The turning base of a light robot arm carries its shoulder. Datum: the shoulder axis, along y; z is up, on the turning axis.

- Below: bearing hub, top face at z -102, outside 120 mm, bore 76 mm, six M5 screws from below on an 88 mm circle.
- The shoulder drum, a 118 mm ball cut to 47 mm wide, swings ±90° on two 16 mm journals. Their flanges are 68 x 3 mm, their covers 76 x 2.5 mm, with three 3.5 mm tapping screws at 29 mm radius.
- The part turns in a 122 mm hole in a plate at z -72 to -75.
- Turning ends at ±90° against 6 mm pins at 67.5 mm radius and ±78°, whose tops reach z -93.
- Two rope sheaths, at y ±19.4, each thrust with 444 N.
- An 8 mm stop pin sits 30 mm above the axis in the -y cheek. In the +y cheek an 18 x 34 x 1 mm sensor board faces a magnet ring, 76 mm outside and 3 mm wide, let in flush in the drum's side.
- Sheaths, leads and a hose rise through the middle; the hose leaves under the drum, toward -x and above the plate.
- Dry room; 50 a year.

Two cheeks, a cable way and a dozen seats have to come in one piece, and 50 a year will not pay for a mould. I sinter it in PA12 and ream the journal and stop-pin seats afterwards.

The body is 120 mm across, which leaves 1 mm all round in the plate's hole. The cheeks stand 48 mm apart, 0.5 mm clear of the drum on each side. Their outer faces are flat at y ±45, with flanges and covers let in flush. Each journal seat is about 15 mm long, so 444 N presses on it with under 2 MPa on average.

Below the journals the cheeks are hollow, with a 4 mm outer wall. The hollows open into the 72 mm bore underneath, so loose powder can leave. A 3 mm high pilot centres the fork in the hub, and the M5 screws go into brass inserts.

The stop dog stands at 180° and reaches 9.45° to each side, and so meets the pins at ±90°.

The part in CadQuery (millimetres):

```python
"""Base fork."""

import math
import cadquery as cq

SHOULDER_H = 72
ROPE_HOLE = 2.6
FERRULE_D, FERRULE_FLOOR = 6, 1  # the brass ferrule on a sheath's end, whose floor takes the 444 N
BOARD_W, BOARD_L, BOARD_T = 18, 34, 1
CHIP_AT = 4.6
RING_W = 3
SENSOR_GAP = 1.6  # from board to magnets: 1.15 of chip and 0.45 of air
SHOULDER_RING = 76
BASE_R, BASE_FLAT, BASE_GAP, FORK_FOOT = 60, 45, 24, -102
FORK_BORE, FORK_CEILING, FLAT_FOOT = 72, -76, -54
BASE_SLOT = [(BASE_GAP, 70), (BASE_GAP, -31), (14, -35), (14, -53)]
BASE_CAP_D, BASE_CAP_T, BASE_CAP_R, BASE_CAP_ANGLES = 76, 2.5, 29, (-55, 90, 180)
BASE_PIN = 16
BASE_JOURNAL_D = 68
BASE_JOURNAL_T = 3
SHOULDER_R = 45
SHOULDER_ROPE_Y = 19.4
SHOULDER_LEAD = 15
SHOULDER_SEAT = 62
SHOULDER_STOP_R = 30
SHOULDER_PIN = 8
SHOULDER_Y = BASE_GAP - 0.5
HOSE_TROUGH = (-24, 0, -66)
HUB_BORE = 76
HUB_PCD = 88
HUB_SCREWS = 6
DOG_HALF = 9.45
PIN_GRIP = 0.05  # a dowel pin's seat in nylon is reamed this much under
PILOT = {2.9: 2.3, 3.5: 2.8}
SIDES = (-1, 1)  # near, far


def sin(angle):
    return math.sin(math.radians(angle))


def cos(angle):
    return math.cos(math.radians(angle))


def at(point, way, x):
    """A workplane whose z points that way."""
    return cq.Workplane(cq.Plane(cq.Vector(*point), cq.Vector(*x), cq.Vector(*way)))


def cheek(side, y):
    """A workplane on the pivot axis, pointing out of that side; its x lies along +z."""
    return at((0, side * y, 0), (0, side, 0), (0, 0, 1))


def circle_of(r, angles):
    return [(r * cos(a), r * sin(a)) for a in angles]


def rod(d, start, end, place=cq.Workplane("XY"), points=((0, 0),)):
    """A cylinder from start to end along the place's z, at each point."""
    return place.workplane(offset=start).pushPoints(list(points)).circle(d / 2).extrude(end - start)


def block(xs, ys, zs, place):
    return (
        place.workplane(offset=zs[0])
        .moveTo(sum(xs) / 2, sum(ys) / 2)
        .rect(xs[1] - xs[0], ys[1] - ys[0])
        .extrude(zs[1] - zs[0])
    )


def outline(corners):
    """A sketch through corners (u, v) or (u, v, radius)."""
    if sum(a[0] * b[1] - a[1] * b[0] for a, b in zip(corners, [*corners[1:], corners[0]])) < 0:
        corners = corners[::-1]
    sketch = cq.Sketch().polygon([c[:2] for c in [*corners, corners[0]]])
    for u, v, r in [c for c in corners if len(c) == 3]:
        sketch = sketch.vertices(cq.selectors.NearestToPointSelector((u, v, 0))).fillet(r).reset()
    return sketch


def turn(corners):
    """Revolves corners (r, z) about z."""
    return cq.Workplane("XZ").polyline(corners).close().revolve(360, (0, 0, 0), (0, 1, 0))


def slab(w, h, r, start, end, place=cq.Workplane("XY")):
    """A rounded rectangle from start to end along the place's z."""
    sketch = cq.Sketch().rect(w, h).vertices().fillet(r).reset()
    return place.workplane(offset=start).placeSketch(sketch).extrude(end - start)


def sector(place, angle, r0, r1, half, height):
    """Part of a ring, half degrees to each side of that angle from the place's x."""
    inner = circle_of(r0, (angle - half, angle, angle + half))
    outer = circle_of(r1, (angle + half, angle, angle - half))
    return (
        place.moveTo(*inner[0])
        .threePointArc(inner[1], inner[2])
        .lineTo(*outer[0])
        .threePointArc(outer[1], outer[2])
        .close()
        .extrude(height)
    )


def fork_slot(half_outline):
    """The slot between two cheeks, with a round end."""
    *sides, (w, z) = half_outline
    right = [sides[0], *[(*p, 4) for p in sides[1:]], (w, z, w - 0.5)]
    sketch = outline(right + [(-c[0], *c[1:]) for c in right[::-1]])
    return cq.Workplane("YZ").placeSketch(sketch).extrude(70, both=True)


def rope_lead(side, r, y, lean):
    """Where a pivot's rope leaves its sheave, pointing along the rope."""
    return at((-side * r * cos(lean), side * y, -r * sin(lean)), (side * sin(lean), 0, -cos(lean)), (0, side, 0))


def ferrule_seat(place, way_in):
    return rod(FERRULE_D + 0.3, -FERRULE_FLOOR, way_in, place)


def cheek_board(y, ring):
    """An encoder board in the far cheek, its chip under the magnet ring."""
    return at((0, y, CHIP_AT - (ring - RING_W) / 2), (0, -1, 0), (1, 0, 0))


BASE_CAP_HOLES = circle_of(BASE_CAP_R, [-a for a in BASE_CAP_ANGLES])
HUB_HOLES = circle_of(HUB_PCD / 2, range(30, 360, 360 // HUB_SCREWS))
SHOULDER_BOARD = cheek_board(SHOULDER_Y + SENSOR_GAP, SHOULDER_RING)


def board_pocket(place):
    return block((-BOARD_W / 2 - 0.15, BOARD_W / 2 + 0.15), (-BOARD_L - 0.15, 0.15), (-BOARD_T, 8), place)


cap_y = BASE_FLAT - BASE_CAP_T
journal_y = cap_y - BASE_JOURNAL_T
foot = cq.Workplane("XY", origin=(0, 0, FORK_FOOT))

fork = (
    cq.Workplane("XZ")
    .moveTo(0, BASE_R)
    .lineTo(0, FORK_FOOT)
    .lineTo(BASE_R, FORK_FOOT)
    .lineTo(BASE_R, 0)
    .threePointArc((BASE_R * cos(45), BASE_R * sin(45)), (0, BASE_R))
    .close()
    .revolve(360, (0, 0, 0), (0, 1, 0))
)
for s in SIDES:  # flat cheeks, which run out on a ramp at the top plate
    flat = outline([(s * BASE_FLAT, 70), (s * BASE_FLAT, FLAT_FOOT, 12), (s * (BASE_R + 1), -SHOULDER_H), (s * (BASE_R + 1), 70)])
    fork = fork.cut(cq.Workplane("YZ").placeSketch(flat).extrude(70, both=True))
fork = fork.cut(fork_slot(BASE_SLOT))
drum = (
    cq.Workplane("XY")
    .polyline([(0, -BASE_GAP), (54.8, -BASE_GAP), (58.4, -13), (59.8, -5), (59.8, 5), (58.4, 13), (54.8, BASE_GAP), (0, BASE_GAP)])
    .close()
    .revolve(360, (0, 0, 0), (0, 1, 0))
)
fork = fork.cut(drum)  # room for the drum
fork = fork.union(turn([(0, FORK_FOOT), (0, FORK_FOOT - 3), (HUB_BORE / 2 - 0.6, FORK_FOOT - 3), (HUB_BORE / 2 - 0.1, FORK_FOOT - 2.5), (HUB_BORE / 2 - 0.1, FORK_FOOT)]))  # pilot in the hub
fork = fork.cut(rod(FORK_BORE, FORK_FOOT - 3, FORK_CEILING))
fork = fork.cut(slab(64, 27, 10, FORK_CEILING, -40))  # way for the sheaths
trough = at(HOSE_TROUGH, (-cos(20), 0, sin(20)), (sin(20), 0, cos(20))).center(8, 0)
fork = fork.cut(slab(24, 8, 3.9, 0, 50, trough))  # open trough in which the hose slides
for a in range(0, 360, 360 // HUB_SCREWS):
    fork = fork.cut(sector(foot, a, 40, 56.5, 20, 26))
fork = fork.cut(rod(6, 0, 15, foot, HUB_HOLES))  # for the inserts
fork = fork.union(sector(foot, 180, BASE_R - 1, 71, DOG_HALF, 10))  # stop dog
for s in SIDES:
    side = cheek(s, 0)
    fork = fork.cut(rod(BASE_CAP_D + 0.5, cap_y, BASE_FLAT, side))
    fork = fork.cut(rod(BASE_JOURNAL_D + 0.3, journal_y, cap_y, side))
    fork = fork.cut(rod(BASE_PIN, 0, cap_y, side))
    fork = fork.copyWorkplane(cheek(s, journal_y)).cskHole(BASE_PIN, BASE_PIN + 1.6, 90, depth=2)
    fork = fork.cut(rod(PILOT[3.5], 29.5, cap_y, side, BASE_CAP_HOLES))
    for a, half in ((-50, 28), (-135, 32), (117, 48)):  # pockets between the ribs
        fork = fork.cut(sector(cheek(s, journal_y), a, 14, 32, half, -10.5))
    hollow = outline([(-48, s * 28.5, 2), (48, s * 28.5, 2), (38, s * 41, 2), (-38, s * 41, 2)])
    fork = fork.cut(cq.Workplane("XY", origin=(0, 0, FORK_CEILING - 1)).placeSketch(hollow).extrude(40))  # hollow cheek
    lead = rope_lead(s, SHOULDER_R, SHOULDER_ROPE_Y, SHOULDER_LEAD)
    fork = fork.cut(rod(ROPE_HOLE, 20, SHOULDER_SEAT, lead))
    fork = fork.cut(ferrule_seat(lead.workplane(offset=SHOULDER_SEAT), 10))
fork = fork.cut(rod(SHOULDER_PIN - PIN_GRIP, 0, cap_y, cheek(-1, 0), [(SHOULDER_STOP_R, 0)]))
fork = fork.cut(board_pocket(SHOULDER_BOARD))
fork = fork.cut(block((-5, 5), (-BOARD_L - 12, -BOARD_L), (-0.5, 14), SHOULDER_BOARD))  # way for its plug

result = fork
```
